A thermal cycler's lid is lifted by the front lip of its handle, a moulded skin that is open below and in front. Design the piece that closes it and gives gloved fingertips a smooth hold. Positions are from the middle of the lip's front edge; heights are from the flat top of the housing under the handle.

- Handle skin: its underside is 20 mm up at the lip's middle, and 6 mm lower 50 mm to each side, where the edge lies 3 mm further back.
- Fixing points: two bosses facing down, 17 mm up, 47 mm behind the lip, at ±55 mm, with pilot holes for 2.9 mm thread-forming screws.
- Housing below: level from 53 mm behind the lip, rising to 4 mm at 6 mm behind it, then sloping down to 3 mm below level under the lip. Nothing may rub on it.
- Behind and beside: the lid's front stands 60 mm behind the lip. Steel tabs under the handle, 5 mm up, reach from 79 mm each side outward, 40 to 64 mm behind the lip; their screws go in from below after this piece, and must stay free.
- Load: up to 30 N upward from one hand.
- Wiped with 70% ethanol; flame class V-0.
- 4,000 a year.

Fingers need height under the lip, and the hollow above them has to be covered. One thin moulding does both. Flame-retardant PC-ABS is tough enough for a handle, and the quantity pays for a mould; how it stands ethanol is to be tested.

- **Finger arch.** At the lip's middle the surface is 15.5 mm up, which leaves about 18 mm above the sloping housing straight below. The way in is narrower: about 13 mm from the liner's edge to the housing's ridge, 6 mm behind the lip, and only about 9 mm from that ridge to the arch over it. A thicker fingertip stops there. The arch's surface falls 20 degrees to the rear and meets the underside about 39 mm in. Across the lip it curves with a 400 mm radius and meets the underside some 78 mm each side, so the mouth is about 155 mm wide and low at its ends. The hold with gloves is to be tested. The front wall meets the arch at about 110 degrees, just where the fingers pull with up to 30 N. A sharp corner there would press into them, so the edge is rounded to 1 mm along the whole mouth.
- **Load path.** The front wall ends about 0.1 mm under the handle's skin. A lifting hand closes that gap and pushes straight on the handle, so the screws only keep the liner in place.
- **Walls.** The skin is 2 mm nearly everywhere, so it cools evenly. The underside follows the housing 0.8 mm above it.
- **Screws.** Two hollow posts reach the bosses, and 7 mm wells sink the heads.

The part in build123d (millimetres):

```python
"""Grip liner. The middle of the lip's front edge is at y = -123, the housing's flat top at z = 190; y runs to the rear."""

import math
from functools import cache
from build123d import *

WALL = 3
GAP = 0.8
BELT = (132.5, -236, 239, 16, 1700)
WAIST_Y, NOSE_R, TAIL_R = 30, 400, 2500
SKY = 260
FACE, ROOF = (-260, 47), ((-86, 225), (55, 230), (260, 223))
CROWN_R = 800
CLEAR = 3.4
SEAT_Z = 190
HINGE, HINGE_R, CHEEK_R, BARREL_R, RIM_X, RIM_Y = (106.5, 212), 17.5, 13.3, 1450, 109, -40
LIP_Y, HANDLE_TOP = -123, ((-140, 204), (-123, 212.5), (-100, 220.5), (-60, 226), (-10, 229), (30, 230))
ARCH_R, ARCH_Z, ARCH_TILT = 400, 205.5, 20
EDGE_R = 1
LINER_SCREWS, LINER_Z = [(-55, -76), (55, -76)], 207


def tan(degrees):
    return math.tan(math.radians(degrees))


def height(line, y):
    """The height of a smooth side line at y."""
    return Edge.make_spline([Vector(*p) for p in line], parameters=[p[0] for p in line]).geom_adaptor().Value(y).Y()


def drafted(face, z0, z1, angle=1, true_at=None):
    """A prism from z0 to z1 that narrows toward z1; it has the face's size at z0, or at true_at."""
    way = math.copysign(1, z1 - z0)
    prism = Solid.extrude(face.moved(Pos(0, 0, z0)), (0, 0, z1 - z0))
    sides = [f for f in prism.faces() if abs(f.normal_at().Z) < 0.1]
    return prism.draft(sides, Plane((0, 0, z0 if true_at is None else true_at), z_dir=(0, 0, way)), angle)


def peg(at, d, z0, z1, angle=0.6):
    """A boss or a core pin, d across at its free end z0, that widens toward z1."""
    return Solid.make_cone(d / 2, d / 2 + abs(z1 - z0) * tan(angle), abs(z1 - z0), Plane((*at[:2], z0), z_dir=(0, 0, z1 - z0)))


def rod(at, d, z0, z1):
    return Solid.make_cylinder(d / 2, z1 - z0, Plane((*at[:2], z0)))


def across(face, x0=-170, x1=170):
    """A side outline (y, z), drawn from x0 to x1."""
    return Solid.extrude(Plane.YZ.offset(x0) * face, (x1 - x0, 0, 0))


def plan(half, nose, tail, corner, side, inset=0):
    """A barrel-shaped outline, seen from above."""
    with BuildSketch() as barrel:
        with Locations((0, nose + NOSE_R)):
            Circle(NOSE_R - inset)
            Rectangle(2 * NOSE_R, NOSE_R, align=(Align.CENTER, Align.MIN))
        for place, radius in ((Location((half - side, WAIST_Y), 90), side), (Location((side - half, WAIST_Y), 90), side), (Pos(0, tail - TAIL_R), TAIL_R)):
            with Locations(place):
                Circle(radius - inset, mode=Mode.INTERSECT)
        fillet(barrel.vertices(), max(corner - inset, 2))
    return barrel.face()


def top_z(x, y):
    """The height of the sloping face or the roof."""
    drop, slope = x * x / (2 * CROWN_R), (ROOF[0][1] - FACE[1]) / (ROOF[0][0] - FACE[0])
    face, roof = FACE[1] + slope * (y - FACE[0]) - drop * math.hypot(1, slope), height(ROOF, y) - drop
    return -8 * math.log(math.exp(-face / 8) + math.exp(-roof / 8))


def over_rims(inset):
    """The room over the two rims that rise toward the hinge, grown by inset."""
    z, y, cheek, lean = SEAT_Z - inset, HINGE[0], CHEEK_R + GAP + inset, (SKY - HINGE[1]) * tan(2)
    with BuildSketch() as side:
        with BuildLine():
            rise = TangentArc((-70, z), (-150, z + 11), tangent=(-1, 0))
            tail = CenterArc(HINGE, cheek, -87, 85)
            Polyline(rise @ 0, (RIM_Y, z), tail @ 0)
            Polyline(rise @ 1, (-150, SKY), (y + cheek + lean, SKY), tail @ 1)
        make_face()
    return across(side.face())


def lid_seat(inset, floor):
    with BuildSketch() as seat:
        with Locations((0, HINGE[0] + HINGE_R + GAP - BARREL_R)):
            Circle(BARREL_R + inset)
        with Locations((0, -55)):
            Rectangle(2 * (RIM_X + inset), 300, align=(Align.CENTER, Align.MIN), mode=Mode.INTERSECT)
    return drafted(seat.face(), SKY, floor, 3, HINGE[1])


@cache
def over_seat(inset):
    """The room that lid and handle take, grown by inset: a flat seat between the rims."""
    return over_rims(inset) + lid_seat(inset, SEAT_Z - inset)


@cache
def handle_top(drop):
    """All that lies under the handle's top, which swells forward into a lip."""
    def section(x):
        line = [(y, z + (top_z(107, y) - z) * (x / 107) ** 2 - drop * (1 if y > -110 else 0.75)) for y in range(-140, 31, 10) for z in [height(HANDLE_TOP, y)]]
        points = [Vector(x, *p) for p in line]
        return Wire([Edge.make_spline(points, parameters=[p.Y for p in points]), *Wire.make_polygon([points[-1], (x, 30, 120), (x, -140, 120), points[0]], close=False).edges()])
    return Solid.make_loft([section(x) for x in (-128, 0, 128)])


def lip_plan(inset):
    return plan(140, LIP_Y, 60, 5, BELT[4], inset)


def arch(inset):
    """The finger room under the liner, grown by inset."""
    way = Vector(0, 1, 0).rotate(Axis.X, -ARCH_TILT)
    axis = Vector(0, LIP_Y, ARCH_Z) - Vector(0, 0, ARCH_R).rotate(Axis.X, -ARCH_TILT) - way * 40
    return Solid.make_cylinder(ARCH_R + inset, 150, Plane(axis, (1, 0, 0), way))


def liner_hollow():
    return (drafted(lip_plan(2.8), 240, 180, 1, ARCH_Z) & over_seat(-GAP - 2)) - arch(2)


with BuildPart() as liner:
    with BuildSketch() as shape:
        add(lip_plan(0.8))
        Polygon((-85, -130), (85, -130), (85, -95), (68, -68), (-68, -68), (-85, -95), align=None, mode=Mode.INTERSECT)
    add(drafted(shape.face(), 230, 180, 1, ARCH_Z))
    add(arch(0), mode=Mode.SUBTRACT)
    fillet(liner.edges().sort_by_distance(Vector(0, LIP_Y, ARCH_Z))[0], EDGE_R)  # the edge that the fingers pull on
    add(handle_top(WALL + 0.1), mode=Mode.INTERSECT)
    add(liner_hollow(), mode=Mode.SUBTRACT)
    add([peg(at, 11, LINER_Z, SEAT_Z, 1) for at in LINER_SCREWS])
    add(over_seat(-GAP), mode=Mode.INTERSECT)
    add([*(peg(at, 7, LINER_Z - 2, 180, 1) for at in LINER_SCREWS), *(rod(at, CLEAR, 200, 210) for at in LINER_SCREWS)], mode=Mode.SUBTRACT)

result = liner.part
```
